Shield a stage's carriage from chips. Datum: carriage middle (x, y), bed (z).

- Table: two bars, x ±60, y 52 to 67 each side, top z 63, with M3 threads at ±55, ±59. Load pads, 90 x 14 at y ±59, rise to z 69.
- Band: 100 wide, rising from z 44 at x ±76.5 to z 54 at x ±30.
- Two band pressers at x ±78: 115 x 7, top z 52.75, needing 2 mm of lift. A moulding stub of 0.5 may stand on one side at mid-length. Each has 4 mm springs at y ±32, ending at z 58, and M3 shoulder screws seated at z 55, y ±54.
- On the table's flanks at z 49: grease nipples at x -16, screws at x 12 and 22, standing out to y 70.
- Body top: z 44, 140 wide.

Stay within x ±85. Springs push up with 26 N in all. 500 a year.

The cover is also the pressers' guide, so it needs accurate slots as well as thin walls. I mill it from 6061-T6 plate in two set-ups and anodise it. It measures 168 x 139 mm and runs from z 45 to 66, 1 mm above the body.

Inside, a room of 143 x 135 mm leaves side walls of 2 mm and a top of 3 mm. The ends stay 12.5 mm thick to hold the pressers' slots, 7.4 mm wide and up to z 55. Each slot widens to 8.6 mm at its middle for the moulding stub. Spring seats go on to z 58. A shallow recess, 104 mm wide and up to z 47.5, frees the band where it starts to rise.

The pads pass through windows with 0.2 mm all round, so the load rests on the table alone. Notches in the sides reach the nipples and flank screws. Four countersunk M3 screws hold the cover.

The model, in CadQuery:

```python
"""Carriage cover."""

import math
import cadquery as cq

SIDES = (-1, 1)
PITCH = {3: 0.5, 4: 0.7, 5: 0.8, 6: 1}  # ISO coarse threads
CLEAR = {3: 3.4, 4: 4.5, 5: 5.5, 6: 6.6}  # ISO 273 clearance holes
SUNK_HEAD = 6.72  # ISO 10642 M3
POINT = 140  # drill point, degrees
LEAD_IN = 0.5  # chamfer at the mouths of the pressers' slots
BODY_H = 44
BAND_W = 100
BAND_T = 0.15
STEP_DEEP = 0.4
BAND_Z = BODY_H - STEP_DEEP
COVER_L, COVER_W, COVER_FROM, COVER_TO, COVER_R, COVER_CORNER = 168, 139, 45, 66, 1, 1.2
COVER_TOP, COVER_WALL, ROOM_L, ROOM_R = 3, 2, 143, 6.5
RAMP_W, RAMP_TO, RAMP_R = BAND_W + 4, 47.5, 3.5  # room for the rising band inside the pressers
PAD_L, PAD_W, PAD_Y, PAD_R, PAD_PLAY = 90, 14, 59, 1.5, 0.2
COVER_SCREWS = [(a * 55, b * PAD_Y) for a in SIDES for b in SIDES]
BAR_TO = COVER_TO - COVER_TOP
WINDOW_TO = 53
GREASE_X, GREASE_WINDOW = -16, 12
FLAG_X = 17
FLAG_WINDOW = 17
PRESSER_X = 78
PRESSER_W = 7
PRESSER_FLOOR = 2.25
PRESSER_PLAY = 0.2
PRESSER_SLOT_TO = 55
GATE_ROOM_W, GATE_ROOM_L, GATE_ROOM_R = PRESSER_W + 1.6, 12, 3.5  # the slot widens round the stub of the presser's gate, whichever way that faces
EAR_Y = 54
EAR_TAP = 8
EAR_SPAN = 2 * EAR_Y + PRESSER_W
SPRING_Y = 32
SPRING_FITTED = 12
SPRING_HOLE = 4.6
SPRING_Z = BAND_Z + BAND_T + PRESSER_FLOOR


def rounded(length, width, radius, z_from, z_to):
    """A block with rounded upright edges, centred on the z axis."""
    return (
        cq.Workplane("XY", origin=(0, 0, z_from))
        .box(length, width, z_to - z_from, centered=(True, True, False))
        .edges("|Z")
        .fillet(radius)
    )


def point_length(d):
    return d / 2 / math.tan(math.radians(POINT / 2))


def core_depth(m, depth):
    return depth + 3 * PITCH[m]


def tapped(m, depth):
    """A tapped hole that goes up from the origin."""
    core, deep = m - PITCH[m], core_depth(m, depth)
    outline = [(0, 0), (m, 0), (m, depth), (core, depth), (core, deep), (0, deep + point_length(core))]
    return (
        cq.Workplane("XZ")
        .polyline([(d / 2, z) for d, z in outline])
        .close()
        .revolve(360, (0, 0), (0, 1))
    )


def slotted(width, length, depth):
    """A slot along y that goes up from the origin, with its lead-in."""
    lead_in = cq.Workplane("XY").slot2D(length + 2 * LEAD_IN, width + 2 * LEAD_IN, 90).extrude(LEAD_IN, taper=45)
    return lead_in.union(cq.Workplane("XY").slot2D(length, width, 90).extrude(depth))


LOAD_DOWELS = [(0, s * PAD_Y) for s in SIDES]
SPRINGS, KEEPERS = ([(a * PRESSER_X, b * y) for a in SIDES for b in SIDES] for y in (SPRING_Y, EAR_Y))

cover = rounded(COVER_L, COVER_W, COVER_CORNER, COVER_FROM, COVER_TO).faces(">Z").edges().fillet(COVER_R)
cover = cover.cut(rounded(ROOM_L, COVER_W - 2 * COVER_WALL, ROOM_R, COVER_FROM, BAR_TO))

slot = slotted(PRESSER_W + 2 * PRESSER_PLAY, EAR_SPAN + 2 * PRESSER_PLAY, PRESSER_SLOT_TO - COVER_FROM)
gate_room = rounded(GATE_ROOM_W, GATE_ROOM_L, GATE_ROOM_R, COVER_FROM, PRESSER_SLOT_TO)
for s in SIDES:
    cover = cover.cut(slot.translate((s * PRESSER_X, 0, COVER_FROM)))  # the pressers' slots
    cover = cover.cut(gate_room.translate((s * PRESSER_X, 0, 0)))  # room for the stubs of their gates

cover = cover.cut(  # seats of their springs
    cq.Workplane("XY", origin=(0, 0, PRESSER_SLOT_TO))
    .pushPoints(SPRINGS)
    .circle(SPRING_HOLE / 2)
    .extrude(SPRING_Z + SPRING_FITTED - PRESSER_SLOT_TO)
)
keeper_hole = tapped(3, EAR_TAP)
for x, y in KEEPERS:
    cover = cover.cut(keeper_hole.translate((x, y, PRESSER_SLOT_TO)))

cover = cover.cut(rounded(2 * PRESSER_X, RAMP_W, RAMP_R, COVER_FROM, RAMP_TO))

pad_room = rounded(PAD_L + 2 * PAD_PLAY, PAD_W + 2 * PAD_PLAY, PAD_R + PAD_PLAY, BAR_TO, COVER_TO)
for x, y in LOAD_DOWELS:  # the pads stand through
    cover = cover.cut(pad_room.translate((x, y, 0)))

for x, length in ((GREASE_X, GREASE_WINDOW), (FLAG_X, FLAG_WINDOW)):
    cover = cover.cut(
        cq.Workplane("XY", origin=(x, 0, COVER_FROM))
        .box(length, COVER_W, WINDOW_TO - COVER_FROM, centered=(True, True, False))
    )

cover = (
    cover.faces(">Z")
    .workplane(origin=(0, 0, COVER_TO))
    .pushPoints(COVER_SCREWS)
    .cskHole(CLEAR[3], SUNK_HEAD, 90)
)

result = cover
```
